Behind the rollers of a robot vacuum cleaner there is a 5 mm gap between the roller guard and the floor. Air rushes in there instead of over the dirt ahead. Close that gap across the full width without braking the robot or scratching the floor.

You have the guard's rear face to fix to. It is 169.5 mm wide and runs from 5 to 14 mm above the floor, leaning forward half a degree toward the top. The dust bin begins 2.5 mm behind it, with its underside 12.5 mm above the floor, and slides out to the rear. The robot drives at 0.3 m/s, mostly forward, over hard floors, short carpet and 8 mm door sills. On uneven floors the guard can sink by about 2 mm and rise by about 6 mm. Dust, damp and ultraviolet light reach the part. 50,000 robots a year, one each.

The section is the same over the whole width, so I extrude it in EPDM and cut it to 169.5 mm. That needs one simple die, and the rubber stands damp and ultraviolet light.

A flat back, 6 mm high and 1.4 mm thick, is glued to the guard's rear face and matches its half degree of lean. It ends at 11 mm, below the bin's underside, and stays 1.1 mm clear of the bin's front. When the guard rises by 6 mm, the top of the back comes to 17 mm, beside the bin's front, and a gap of about 1 mm still keeps them apart.

From the foot of the back a blade about 1 mm thick trails 8.5 mm to the rear. Because it trails, a sill or a carpet edge folds it up when the robot drives forward, and so does the floor when the guard sinks.

The tip is drawn 0.3 mm off a hard floor. An extruded lip varies by a few tenths of a millimetre, so some blades will touch. In EPDM of 60 Shore A, a blade bent up by 0.5 mm presses on the floor with only about 0.2 N over its whole width, which doesn't brake the robot, and rubber this soft doesn't scratch the floor. The opening shrinks from 169.5 x 5 = 848 mm² to 169.5 x 0.3 = 51 mm², or to 169.5 x 0.6 = 102 mm² where the tip comes out 0.3 mm high, and most of the air has to come in from the front.

The model, in build123d:

```python
"""Squeegee. Shuts the gap behind the rollers, so that the air is drawn in over the floor ahead.

+y is forward, x = 0 the robot's middle and z = 0 the floor; the foot of the guard's rear face lies at y = -42.5.
"""

import math
from build123d import *

DRAFT = 0.5
DECK_X = (-87, 82.5)
DECK_REAR = -42.5
GUARD_Z = 5
BLADE_T, BLADE_TRAIL, BLADE_Z = 1, 8.5, (0.3, 11)


def tan(degrees):
    return math.tan(math.radians(degrees))


def poly(*points):
    with BuildSketch() as outline:
        area = sum(a[0] * b[1] - a[1] * b[0] for a, b in zip(points, points[1:] + points[:1]))
        Polygon(*(points if area > 0 else points[::-1]), align=None)
    return outline.sketch


def prism(outline, z0, z1, lean=DRAFT):
    """The outline, true to size at z0, drawn to z1 and narrowing on the way by its draft."""
    way = Vector(0, 0, 1 if z1 > z0 else -1)
    solids = [Solid.extrude(Pos(0, 0, z0) * face, way * abs(z1 - z0)) for face in outline.faces()]
    if lean:
        solids = [s.draft([f for f in s.faces() if abs(f.normal_at().Z) < 0.5], Plane((0, 0, z0), z_dir=way), lean) for s in solids]
    return solids[0] if len(solids) == 1 else Compound(solids)


def along_x(outline, x0, x1):
    """An outline in (y, z), drawn from x0 to x1."""
    return Plane.YZ * prism(outline, x0, x1, 0)


def blade_section():
    """Across the squeegee: a back that is glued to the guard, and a blade that trails just off the floor."""
    low, high = BLADE_Z
    back = DECK_REAR + (high - GUARD_Z) * tan(DRAFT)
    return [(DECK_REAR, GUARD_Z), (back, high), (DECK_REAR - 1.4, high), (DECK_REAR - 1.4, GUARD_Z + 0.2), (DECK_REAR - BLADE_TRAIL, low + BLADE_T), (DECK_REAR - BLADE_TRAIL, low), (DECK_REAR - 0.9, GUARD_Z - 0.8)]


with BuildPart() as squeegee:
    add(along_x(poly(*blade_section()), *DECK_X))

result = squeegee.part
```
